A drone's folding arm is locked open by turning a hand lever on an upright shaft. The shaft pulls on a fixed hook and draws the hinge shut. This is the shaft for the left arms. Datum: shaft axis at the hinge's mid-height; x along the shut lever, z up, mm.

- Arm: two cheeks, outer faces at z ±33, 36.3 apart inside. The lower bore is 16. The upper one holds a 12 mm bush from z 19 to 33.
- Hook: 36 high, on the +x side, with a seat of 14 diameter that keeps the shaft from moving toward +y. With the lever shut, the seat's centre is 0.9 from the axis, at 137° anticlockwise from x. The hook must pass freely once the lever has turned 77° anticlockwise.
- Lever: sits at z 33.3, with a slot 8.05 wide and 7 deep, held by an M5 screw from above.
- Pull: 5 kN at full thrust.
- Rain and spray liquid. 1,000 a year.

Spread over the hook's height, 5 kN bends the shaft with 5,000 × 36 / 8 = 22.5 N m. Only about half a round can stay there, because the other half must be gone for the hook to pass. Its modulus is about 80 mm³, so the stress is 280 MPa. That calls for quenched and tempered 42CrMo4, turned from bar and then milled; nickel keeps the rust off.

Between z ±18.5 the shaft is a half-round of 14 mm, set 0.9 mm off the axis to match the hook's seat. Shutting the lever turns this eccentric into the hook and draws the joint tight. Opening it turns the flat, which lies on the shaft's axis, toward the hook.

The shaft goes in from below. It is 16 mm in the lower cheek and steps down to 12 mm for the bush. A head of 20 × 2.5 mm stops it under the lower cheek. Two flats, 8 mm apart, turn with the lever, and the top is tapped M5.

The model, in build123d:

```python
"""Left lock shaft."""

import math
from build123d import *

HINGE_H = 66
LUG_H = 36
LOCK_D = 16
LOCK_NECK = 12
CAM_D = 14
CAM_THROW = 0.9
CAM_ANGLE = -47
LOCK_DRIVE = 8
LOCK_DRIVE_H = 7
LOCK_HEAD = (20, 2.5)
LEVER_Z = HINGE_H / 2 + 0.3
PITCH = {3: 0.5, 4: 0.7, 5: 0.8, 6: 1, 8: 1.25, 10: 1.5, 12: 1.75}
UP = (Align.CENTER, Align.CENTER, Align.MIN)


def sin(degrees):
    return math.sin(math.radians(degrees))


def cos(degrees):
    return math.cos(math.radians(degrees))


def tan(degrees):
    return math.tan(math.radians(degrees))


def polar(radius, angle, centre=(0, 0)):
    return centre[0] + radius * cos(angle), centre[1] + radius * sin(angle)


def outline(corners, plane=Plane.XY):
    """A face through corners (x, y), or (x, y, radius) where the corner is round."""
    points, spans = [Vector(c[0], c[1]) for c in corners], []
    for k, (corner, here) in enumerate(zip(corners, points)):
        back, on = (points[k - 1] - here).normalized(), (points[(k + 1) % len(points)] - here).normalized()
        radius, half = corner[2] if len(corner) > 2 else 0, back.get_angle(on) / 2
        run = radius / tan(half)
        spans.append((here + back * run, here + (back + on).normalized() * (radius / sin(half) - radius) if radius else None, here + on * run))
    edges = []
    for (start, middle, end), following in zip(spans, spans[1:] + spans[:1]):
        edges += [Edge.make_three_point_arc(start, middle, end)] if middle is not None else []
        edges += [Edge.make_line(end, following[0])] if (following[0] - end).length > 1e-6 else []
    face = Face(Wire(edges))
    return plane * (face if face.normal_at().Z > 0 else -face)


def section(corners):
    """The half section (radius, z) of a round piece."""
    return outline(corners, Plane.XZ)


def tapped(d, depth):
    """A blind tapped hole from z = 0 down, drilled three pitches deeper than its thread."""
    core, floor = math.floor((d - PITCH[d]) * 10 + 0.51) / 20, -depth - 3 * PITCH[d]
    return Solid.revolve(section([(0, 1), (d / 2, 1), (d / 2, -depth), (core, -depth), (core, floor), (0, floor - core * tan(20))]), 360, Axis.Z)


WAIST = LUG_H / 2 + 0.5


def cam_centre(hand):
    """As the shaft sees it, whose x lies along the lever."""
    return polar(CAM_THROW, hand * (CAM_ANGLE - 90))


def lock_shaft_blank():
    r, neck, foot, tip, (head, under) = LOCK_D / 2 - 0.02, LOCK_NECK / 2 - 0.02, -HINGE_H / 2, LEVER_Z + LOCK_DRIVE_H, LOCK_HEAD
    with BuildPart() as shaft:
        revolve(section([(0, foot - under), (head / 2 - 0.75, foot - under), (head / 2, foot - under + 0.75), (head / 2, foot), (r, foot), (r, WAIST), (neck, WAIST), (neck, tip - 0.5), (neck - 0.5, tip), (0, tip)]))
        add(Pos(Z=tip) * tapped(5, 9), mode=Mode.SUBTRACT)
    return shaft.part


hand = -1

with BuildPart() as shaft:
    add(lock_shaft_blank())
    with BuildSketch():
        Circle(LOCK_D)
        with Locations(cam_centre(hand)):
            Circle(CAM_D / 2, mode=Mode.SUBTRACT)
        with Locations((0, hand * LOCK_D / 2)):
            Rectangle(2 * LOCK_D, LOCK_D)
    extrude(amount=WAIST, both=True, mode=Mode.SUBTRACT)
    with Locations((0, 0, LEVER_Z - 0.2)), GridLocations(0, LOCK_DRIVE + 10, 1, 2):
        Box(20, 10, 10, align=UP, mode=Mode.SUBTRACT)

result = shaft.part
```
